- Job: close the gear housing of a water monitor's pan axis, hold the axis's upper bearing, and carry the motor.
- Datum: housing's top face, z = 0, on the pan axis.
- Housing: x = −65 to 112, y = ±65. M8 screws come from above at x = −55 and 96, y = ±55; 6 mm dowels at x = 62, y = ±52, stand 8 high. Its seal on the plate below is 72 across, so 16 bar pulls on the four screws with 6.5 kN.
- Bearing: 60 × 78 × 14, with its upper face at z = 38. It goes in from below and pushes up.
- Shaft above it: collar 70 across, with an O-ring 3.5 above the bearing.
- Motor: axis at x = 75, foot at z = 10, 54 square, two M5 screws at y = ±36. Its pinion, 44 across, goes in from above.
- Load: 4.5 kN up from 16 bar of water; 2,000 N of jet thrust at z = 135.
- Spray outside, grease inside. 40 a year.

Bearing seat, dowel holes and motor face must agree, or the gears bind. So I mill them in one block of 6061-T6 and hard anodise it, with bearing seat, dowel holes and threads masked: a coat of 50 µm would close the bores by 0.05 mm, and take the bearing's play.

The seat is 77.99 across and 38 deep from below. Its floor takes the upward thrust through a roof 7 mm thick: 4,500 / (π × 78 × 7) = 2.6 MPa. The roof's bore is 70.2, a close fit on the collar, so the O-ring keeps spray out. A 2 mm ramp at 30° leads that ring in.

The block is 45 high round the bearing, but only 10 beyond x = 47, where the motor's foot stands with 1 mm beside it. A 48 mm hole lets the pinion pass.

The two screws on the tall side have counterbores. All four run through the housing into the plate 48 mm below. The two on the tall side are nearer the axis, and each takes 6.5 × 96 / 151 / 2 = 2.1 kN of water thrust. At the plate the jet's moment, 370 Nm over 110 mm, adds 1.7 kN to a screw. Together that is light for M8.

CAD program (CadQuery, mm):

```python
"""Gear lid."""

import math
import cadquery as cq

SIDES = (-1, 1)
PLATE_Z = 875
THRUST_BEARING = (60, 78, 14)  # 3812-2RS, the pan's upper one: 4.6 kN of water and 5.5 kN of jet count as 9 kN, of a static rating of 20
THRUST_SEAT_D = THRUST_BEARING[1] - 0.01  # J7, so that its thin rings keep their play
GEAR_MODULE = 2
GEAR_TEETH = 55
PINION_TEETH = 20
GEAR_CENTRES = GEAR_MODULE * (GEAR_TEETH + PINION_TEETH) / 2
CASE_X, CASE_Y, CASE_H, LID_H, LID_STEP = (-65, 112), 65, 48, 45, (47, 10)
SPINDLE_Z = 961
GEARMOTOR_EARS = 72
CLEARANCE = {4: 4.5, 5: 5.5, 6: 6.6, 8: 9, 10: 11, 12: 13.5}

CASE_HOLES = [(x, j * (CASE_Y - 10)) for x in (CASE_X[0] + 10, CASE_X[1] - 16) for j in SIDES]
CASE_DOWELS = [(62, j * 52) for j in SIDES]
COLLAR_R = 35
LID_BORE = 2 * COLLAR_R + 0.2
PINION_R = GEAR_MODULE * (PINION_TEETH / 2 + 1)
PINION_ROOM = 2 * PINION_R + 4
LID_SEAT = SPINDLE_Z - PLATE_Z - CASE_H
LID_COUNTERBORE, DOWEL = (15, 4), (6, 16)
LEAD_IN, SEAL_RAMP = (0.5, 45), (2, 30)  # length and angle; a ramp's mouth is 1 wider than the O-ring that enters it


def bore(z, way, d, depth, lead_in=LEAD_IN):
    """A seat on the z axis that opens at z, upward (way 1) or downward (way -1)."""
    length, angle = lead_in
    mouth = d / 2 + length * math.tan(math.radians(angle))
    end = z - way * depth
    return (
        cq.Workplane("XZ")
        .polyline([(0, z), (mouth, z), (d / 2, z - way * length), (d / 2, end), (0, end)])
        .close()
        .revolve(360, (0, 0), (0, 1))
    )


lid = (
    cq.Workplane("XY", origin=(sum(CASE_X) / 2, 0, 0))
    .box(CASE_X[1] - CASE_X[0], 2 * CASE_Y, LID_H, centered=(True, True, False))
    .edges("|Z")
    .fillet(8)
)
step = cq.Workplane("XY", origin=(LID_STEP[0], -CASE_Y, LID_STEP[1])).box(
    CASE_X[1] - LID_STEP[0], 2 * CASE_Y, LID_H - LID_STEP[1], centered=False
)
lid = (
    lid.cut(step)
    .cut(bore(0, -1, THRUST_SEAT_D, LID_SEAT))
    .cut(bore(LID_H, 1, LID_BORE, LID_H, SEAL_RAMP))
)
lid = (
    lid.copyWorkplane(cq.Workplane("XY", origin=(0, 0, LID_H)))
    .pushPoints([(GEAR_CENTRES, 0)])
    .hole(PINION_ROOM)
    .pushPoints(CASE_HOLES[:2])
    .cboreHole(CLEARANCE[8], *LID_COUNTERBORE)
    .pushPoints(CASE_HOLES[2:])
    .hole(CLEARANCE[8])
    .pushPoints(CASE_DOWELS)
    .hole(DOWEL[0] + 0.02)
    .pushPoints([(GEAR_CENTRES, s * GEARMOTOR_EARS / 2) for s in SIDES])
    .hole(5)
)

result = lid
```
